The left hanger of a muffler has a long arm and needs propping from below. From the muffler's middle, x right, y rear, z up, the arm is a straight 10 mm rod from -300, -97, 45 to -456, -126, 60. Its isolator loads the far end with up to 160 N, thousands of times over.

You can weld to the left end cap, 1.5 mm sheet, with its panel facing left at x = -295. The panel lies 10 deep inside a stiff rim, whose inner face is 65.5 below the middle at y = 0 and curves up either way with a radius of 324. Keep the outer half of the hanger's arm free, or nearly so, for the rubber to move. 3,000 a year, in road spray and salt; hangers are bent from 10 mm S355 bar.

Unpropped, the arm sees 160 x 156 / 98 = 254 MPa at its root, too close to yield for a load that keeps coming back. A prop that ends 89 mm along the arm leaves 70 mm free, and the stress beyond it falls to 114 MPa.

I make it from the same 10 mm S355 bar as the hanger, cropped and bent on a 12 mm centre-line radius, so it needs no new stock or tools.

The foot lies along the bottom of the cap, in the corner between panel and rim, for about 70 mm. It can be welded to both, so the rim takes the load and not the thin panel alone. Far below the hanger's own foot, it makes a triangle with the arm and the cap.

From there the rod climbs to the arm and bends to lie beside it. The two axes are 10 apart, so the rods touch along some 33 mm, a good length for a weld. The ends have 0.5 chamfers.

The part in OpenSCAD (millimetres):

```openscad
// Left brace.

$fn = 96;

// An oval of four tangent arcs: the radius of its flat sides.
function crown(width, height, nose_r) =
    let (reach = width / 2 - nose_r)
    (pow(reach, 2) + pow(height / 2, 2) - pow(nose_r, 2)) / (height - 2 * nose_r);

LENGTH = 610;
WIDTH = 276;
HEIGHT = 136;
NOSE_R = 55;
CROWN_R = crown(WIDTH, HEIGHT, NOSE_R);
SHELL_T = 1;
CAP_T = 1.5;
RECESS = 10;  // depth of the cap's panel
PANEL_X = LENGTH / 2 - RECESS;
ROD_D = 10;
ROD_R = 12;
ROD_CHAMFER = 0.5;
ROD_Z = 60;
FOOT_X = PANEL_X + ROD_D / 2;
FOOT_R = CROWN_R - SHELL_T - CAP_T - ROD_D / 2;
TOP = 1;
BOTTOM = -1;

function unit(v) = v / norm(v);

// Points of a rod that lies on a cap and along its wall, where the double seam takes the load off the panel.
function foot(x, side, places) =
    [for (y = places) [x, y, side * (sqrt(pow(FOOT_R, 2) - pow(y, 2)) - CROWN_R + HEIGHT / 2)]];

LEFT_HANGER = [
    each foot(-FOOT_X, TOP, [-17, -57, -97]),
    [-456, -126, ROD_Z],
    [-456, -77, ROD_Z],
    [-442, -67, 50]
];

// Points of a brace that lies against a hanger's arm, so far from the arm's root.
function beside(hanger, runs) =
    let (
        root = hanger[len(hanger) - 4],
        elbow = hanger[len(hanger) - 3],
        way = unit(elbow - root)
    )
    [for (run = runs) root + way * run + unit([way[1], -way[0], 0]) * ROD_D];

LEFT_BRACE = [
    each foot(-FOOT_X, BOTTOM, [8, -32, -72]),
    each beside(LEFT_HANGER, [49, 89])
];

// Sections of a rod around a corner b, on its way from a to c: [centre, direction, radius] each.
function bend(a, b, c, radius, rod_r) =
    let (
        u = unit(b - a),
        v = unit(c - b),
        angle = acos(u * v),
        inward = unit(v - u * (u * v)),
        centre = b - u * radius * tan(angle / 2) + inward * radius,
        steps = ceil($fn * angle / 360)
    )
    [for (i = [0:steps])
        let (t = angle * i / steps)
        [centre + (u * sin(t) - inward * cos(t)) * radius, u * cos(t) + inward * sin(t), rod_r]];

// Vector v, carried along by the shortest turn from direction a to direction b.
function turned(v, a, b) = v - (a + b) * ((a + b) * v) / (1 + a * b) + 2 * b * (a * v);

// Direction of the first vertex of section i, free of twist along the rod.
function across(sections, i) =
    i == 0
        ? unit(cross(sections[0][1], [0, 0, 1]))
        : turned(across(sections, i - 1), sections[i - 1][1], sections[i][1]);

// Rod bent through these corners, with a chamfer on its outer edges; the first corner is the piece's origin.
module bent(corners, radius, d, edge) {
    points = [for (p = corners) p - corners[0]];
    last = len(points) - 1;
    start = unit(points[1] - points[0]);
    end = unit(points[last] - points[last - 1]);

    sections = [
        [points[0], start, d / 2 - edge],
        [points[0] + start * edge, start, d / 2],
        for (i = [1:last - 1])
            each bend(points[i - 1], points[i], points[i + 1], radius, d / 2),
        [points[last] - end * edge, end, d / 2],
        [points[last], end, d / 2 - edge]
    ];
    count = len(sections);

    vertices = [
        for (i = [0:count - 1])
            let (s = sections[i], x = across(sections, i), y = cross(s[1], x))
            for (j = [0:$fn - 1])
                let (t = 360 * j / $fn)
                s[0] + (x * cos(t) + y * sin(t)) * s[2]
    ];

    faces = [
        [for (j = [0:$fn - 1]) j],
        for (i = [0:count - 2], j = [0:$fn - 1])
            let (k = (j + 1) % $fn)
            [i * $fn + j, (i + 1) * $fn + j, (i + 1) * $fn + k, i * $fn + k],
        [for (j = [$fn - 1:-1:0]) (count - 1) * $fn + j]
    ];

    polyhedron(points = vertices, faces = faces, convexity = 4);
}

corners = LEFT_BRACE;

bent(corners, ROD_R, ROD_D, edge = ROD_CHAMFER);
```
